Fitters reach the cable clamps inside a robot's base through an opening of 30 × 130 mm in its roof, and this part shuts it against cardboard dust to IP54. It lies on a 60 × 170 mm rubber frame, 1.5 mm thick and meant to be squeezed to 1.2 mm, over a flat machined face with four M6 threads at the corners of a 42 × 152 mm rectangle. A stop lever sweeps by 12 mm above that face, and whatever lies under it, screw heads included, must stay clear; the yearly need is 1,500.

Height is one tight limit here, and the sheet's stiffness between the screws is the other. Of the 12 mm under the lever, the squeezed rubber takes 1.2 mm and an M6 cap head 6 mm, which leaves 4.8 mm for cover and clearance. A flat sheet of 3 mm keeps 1.8 mm free above the heads.

A pressed rim would stiffen a thinner sheet, but it needs a tool and takes height. S235 sheet is cheap, and paint protects it.

The outline follows the rubber frame, 60 × 170 mm with 9 mm corners, so it covers the frame's full width. Four 6.6 mm holes let the M6 screws find their threads. The laser cuts everything in one pass, and tumbling takes off the burr before painting.

The frame is drawn in solid NBR, and on that the cover misses IP54 on its long sides. To squeeze such a frame by a fifth takes about 0.8 MPa, or 12 N/mm on a side 15 mm wide. Between screws 152 mm apart, that load would bow each half of the sheet, 30 × 3 mm, by 5.9 mm; the rubber gives only 0.3 mm, so it would stay unpressed midway. The frame's designer is therefore asked for soft closed-cell rubber, still 1.5 mm thick, that needs at most 0.03 MPa for the same squeeze. The sheet then bows by no more than 0.22 mm, and the rubber stays pressed all round. Rubber so soft can't stop the screws at 1.2 mm, so the frame's four screw holes are asked for at 12 mm, and in each lies a steel shim ring, 6 × 12 mm and 1.2 mm thick, on which the screw clamps the cover. Until the frame is so changed, the miss stands.

The part in build123d (millimetres):

```python
"""Hatch cover."""

import math
from collections import namedtuple
from build123d import *

Bolts = namedtuple("Bolts", "m length grip spots washer", defaults=(0,))  # grip: what the screws clamp, without their captive washer
Seat = namedtuple("Seat", "name plane d height cored inner lead", defaults=(0, 0, 0))  # a round floor; with a lead-in, an H7 bore
Pad = namedtuple("Pad", "name plane w h height corner", defaults=(11,))  # an oblong floor
Boss = namedtuple("Boss", "name plane size corner height margin")  # a square or round spigot, cleared so far all round
Holes = namedtuple("Holes", "name plane spots d depth through pitch reamed", defaults=(True, 0, False))
CLEARANCE = {3: 3.4, 4: 4.5, 5: 5.5, 6: 6.6, 8: 9, 10: 11, 12: 13.5, 16: 17.5, 20: 22}
CENTRE = ((0, 0),)


def face_z(z, way=1, x=0, y=0):
    return Plane((x, y, z), x_dir=(1, 0, 0), z_dir=(0, 0, way))


def corners(u, v):
    return (u, v), (-u, v), (-u, -v), (u, -v)


def oblong(u0, u1, v0, v1, r=0):
    return (u0, v0, r), (u1, v0, r), (u1, v1, r), (u0, v1, r)


def cleared(name, plane, bolts):
    return Holes(name, plane, bolts.spots, CLEARANCE[bolts.m], bolts.grip)


GASKET_GAP = 1.2
REAMING, LEAD_IN = 0.2, 0.8
HATCH_LENGTH = 60
HATCH_WIDTH = 170
HATCH_SHEET = 3
HATCH_BOLTS = Bolts(6, 12, HATCH_SHEET + GASKET_GAP, corners(21, 76))


def outline(points):
    """The face within corners (u, v) or (u, v, radius)."""
    spots, runs = [Vector(p[0], p[1]) for p in points], []
    for k, (p, here) in enumerate(zip(points, spots)):
        if len(p) < 3 or not p[2]:
            runs.append([here])
            continue
        back, on = (spots[k - 1] - here).normalized(), (spots[(k + 1) % len(spots)] - here).normalized()
        half = math.acos(back.dot(on)) / 2
        leg = p[2] / math.tan(half)
        runs.append([here + back * leg, here + (back + on).normalized() * (p[2] / math.sin(half) - p[2]), here + on * leg])
    edges = []
    for run, after in zip(runs, runs[1:] + runs[:1]):
        if len(run) == 3:
            edges.append(Edge.make_three_point_arc(*run))
        edges.append(Edge.make_line(run[-1], after[0]))
    face = Face(Wire(edges))
    return face if face.normal_at().Z > 0 else outline(points[::-1])


def raised(points, plane, height, draft=0, mode=Mode.ADD):
    extrude(plane * outline(points), amount=height, taper=draft, mode=mode)


def drilled_depth(holes):
    return holes.depth + (0 if holes.through else math.ceil(2 * holes.pitch) + 2 * holes.reamed)


def cutters(cut):
    """What one machined feature takes away."""
    if isinstance(cut, Pad):
        return [cut.plane * Solid.extrude(outline(oblong(-cut.w / 2, cut.w / 2, -cut.h / 2, cut.h / 2, cut.corner)), (0, 0, cut.height))]
    if isinstance(cut, Boss):
        island = Face(Wire.make_circle(cut.corner)) if cut.size == 2 * cut.corner else outline(centred(cut.size, cut.size, cut.corner))
        spigot, around = (Solid.extrude(face, (0, 0, cut.height)) for face in (island, outline(centred(*[cut.size + 2 * cut.margin] * 2))))
        return [cut.plane * (around - spigot.chamfer(LEAD_IN, None, spigot.edges().group_by(Axis.Z)[-1]))]
    r = cut.d / 2
    if isinstance(cut, Holes):
        side = [(r, -cut.depth), (r, 0)]
        if drilled_depth(cut) > cut.depth:
            drill = r - (cut.pitch + REAMING * cut.reamed) / 2
            side = [(drill, -drilled_depth(cut)), (drill, -cut.depth), *side]
    elif isinstance(cut, Seat) and cut.lead:
        side = [(r, 0), (r, cut.height - cut.lead), (r + cut.lead, cut.height)]
    else:
        side = [(r, 0), (r, cut.height)]
    tool = Solid.revolve(Plane.XZ * outline([(0, side[0][1]), *side, (0, side[-1][1])]), 360, Axis.Z)
    return [cut.plane.location * Pos(u, v) * tool for u, v in getattr(cut, "spots", CENTRE)]


def machined(cuts):
    for cut in cuts:
        add(cutters(cut), mode=Mode.SUBTRACT)


def centred(length, width, r=0):
    return oblong(-length / 2, length / 2, -width / 2, width / 2, r)


points = centred(HATCH_LENGTH, HATCH_WIDTH, 9)
thickness = HATCH_SHEET
cuts = [cleared("screws", face_z(HATCH_SHEET), HATCH_BOLTS)]

with BuildPart() as part:
    raised(points, Plane.XY, thickness)
    machined(cuts)

result = part.part
```
